We need the writing surface for a small desk that stands against a wall, 100 a year. Measure from the case's front face and centre line. The case below is walnut, 740 wide and 365 deep, and its side walls leave a clear span of 708. Drawer pulls stand 9 mm out from the case front and should be sheltered. The back must finish level with the case.

Two rails, 16 thick, lie directly underneath. They are bored for 4 x 30 screws at 90 and 310 either side of centre. The front row is 67 back, in round holes. The rear row is 292 back, in slots with 3 mm of play each way.

Someone may lean with 500 N anywhere, and sag should stay within 2 mm. Timber moisture swings four points a year. Front and ends are on show and want a period edge.

Sag sets the thickness. As a beam over 708, a solid walnut board 380 deep and 20 thick gives 1.3 mm under 500 N in the middle; 16 thick would give 2.6. Near the front edge less of the width helps. Counting half of it, a board 20 thick would sag about 2.6 there, 0.6 more than allowed. So the top is 24 thick, which brings that down to about 1.5.

The board is glued up from strips with the grain along its length, then planed and sawn to 770 x 380. That puts 15 of overhang over the pulls and both ends, and none at the wall.

The router moulds three edges: a 1 mm step, a 6 mm cove, a 2 mm step, a 5 mm round nose and a 3 mm round beneath. The moulding takes 11 mm off the flat surface at each of these edges. The rear edge stays square.

Eight pilot holes from below match the rails. They are 14.5 deep, so 9.5 of wood remains above them.

CAD program (CadQuery, mm):

```python
"""Top."""

import cadquery as cq

TOP_W, TOP_D, TOP_T, OVERHANG = 770, 380, 24, 15
TOP_COVE, TOP_COVE_DROP, TOP_STEP, TOP_NOSE, TOP_UNDER = 6, 1, 2, 5, 3
T, BACK_T = 16, 6
CASE_D = TOP_D - OVERHANG
INSIDE_D = CASE_D - BACK_T
PILOT = 0.7
TOP_SCREW = (4, 30)
TOP_SCREW_X, TOP_SCREW_Y = [-310, -90, 90, 310], 67


def pilot_depth(screw, through):
    return screw[1] - through + 0.5


TOP_PILOTS = [(x, y) for y in (TOP_SCREW_Y, INSIDE_D - TOP_SCREW_Y) for x in TOP_SCREW_X]

cove = (TOP_NOSE + TOP_COVE, TOP_T - TOP_COVE_DROP)
ledge = (TOP_NOSE, cove[1] - TOP_COVE)
step = ledge[1] - TOP_STEP


def waste(plane, origin):
    """What the moulding takes off an edge."""
    return (
        cq.Workplane(plane, origin=origin)
        .moveTo(TOP_UNDER, 0)
        .lineTo(-1, 0)
        .lineTo(-1, TOP_T)
        .lineTo(cove[0], TOP_T)
        .lineTo(*cove)
        .radiusArc(ledge, TOP_COVE)
        .lineTo(TOP_NOSE, step)
        .radiusArc((0, step - TOP_NOSE), -TOP_NOSE)
        .lineTo(0, TOP_UNDER)
        .radiusArc((TOP_UNDER, 0), -TOP_UNDER)
        .close()
        .extrude(TOP_W, both=True)
    )


front = waste("YZ", (0, -OVERHANG, 0))
side = waste("XZ", (-TOP_W / 2, 0, 0))

# Pilot holes for a screw that first passes through something so thick.
pilots = (
    cq.Workplane("XY")
    .pushPoints(TOP_PILOTS)
    .circle(TOP_SCREW[0] * PILOT / 2)
    .extrude(pilot_depth(TOP_SCREW, T))
)

top = (
    cq.Workplane("XY")
    .box(TOP_W, TOP_D, TOP_T, centered=(True, False, False))
    .translate((0, -OVERHANG, 0))
    .cut(front)
    .cut(side)
    .cut(side.mirror("YZ"))
    .cut(pilots)
)

result = top
```
